- Two of these share 100 A between a bronze hinge and the cams of a fuse holder that swings shut against them. 40,000 a year.
- Datum: the holder's journal axis; x forward, z up.
- Hinge roof: flat underside at z = 31. Two 4 mm rivets at x = -42 and -32 hold this part there.
- Cam: bare bronze, 18 mm radius, centred 5 mm above the axis when shut, so its rear lies at x = -18. It wipes into place and pushes this part back by 1.5 mm.
- Behind: a steel spring leaf 0.8 mm thick, under the same rivets, adds force. About 45 N is wanted from the pair.
- Room across: 15 mm, between the fuse's ferrule and the hinge's cheek.
- Room below: a stop on the hinge begins at z = -3.
- Open to rain; must keep its spring for the life of the cutout.

Each contact carries 50 A and has to stay springy. A strip 12 × 1.2 mm gives 14.4 mm², or 3.5 A/mm². Beryllium copper conducts this and bears the bending: pushed back 1.5 mm at 26 mm below the roof, it sees at most about 550 MPa, which mill-hardened strip stands.

The form is a plain L. The level leg lies under the roof with two 4.1 mm holes, so it can't turn. The other leg hangs down behind the cam and ends at z = -1, below the contact point at z = 5 and 2 mm above the stop. The bend's inside radius is 4 mm.

The L is square as it stands against the shut cam. The die leaves it a few degrees short of square, and bending it square makes the contact force.

One bend, one thickness and 40,000 pieces call for a progressive die. Silver goes on last, so that it also covers the cut edges.

The part in build123d (millimetres):

```python
"""Lower contact."""

from build123d import *

INSERT_Z = 256
FLAT_T = 12
CORNER_R = 3
JOURNAL_Z = -303
ROOF_T = 10
ROOF_Z = -INSERT_Z - FLAT_T / 2 - JOURNAL_Z
CONTACT_W = 12
CONTACT_T = 1.2
CONTACT_R = 4
RIVET_D, RIVET_PLAY, RIVET_X = 4, 0.1, (-42, -32)
CAM_R = 18
CONTACT_X, CONTACT_Z = -CAM_R - CONTACT_T / 2, ROOF_Z - ROOF_T - CONTACT_T / 2
CONTACT_LINE = [(RIVET_X[0] - 7, CONTACT_Z), (CONTACT_X, CONTACT_Z), (CONTACT_X, -1)]


def strip(line, thickness, radius, width, square_start=False):
    """Sheet bent along a middle line, with that inside radius and round corners."""
    with BuildPart() as bent:
        with BuildLine(Plane.XZ) as path:
            FilletPolyline(*line, radius=radius + thickness / 2)
        (x0, z0), (x1, z1) = line[:2]
        with BuildSketch(Plane((x0, 0, z0), x_dir=(0, 1, 0), z_dir=(x1 - x0, 0, z1 - z0))):
            Rectangle(width, thickness)
        sweep(path=path.wire())
        corners = [bent.edges().sort_by_distance((x, y, z))[0] for x, z in (line[0], line[-1])[square_start:] for y in (-width / 2, width / 2)]
        fillet(corners, CORNER_R)
    return bent.part


line = CONTACT_LINE
thickness = CONTACT_T
radius = CONTACT_R

with BuildPart() as leaf:
    add(strip(line, thickness, radius, CONTACT_W))
    with Locations(*[(x, 0, line[0][1]) for x in RIVET_X]):
        Hole((RIVET_D + RIVET_PLAY) / 2)

result = leaf.part
```
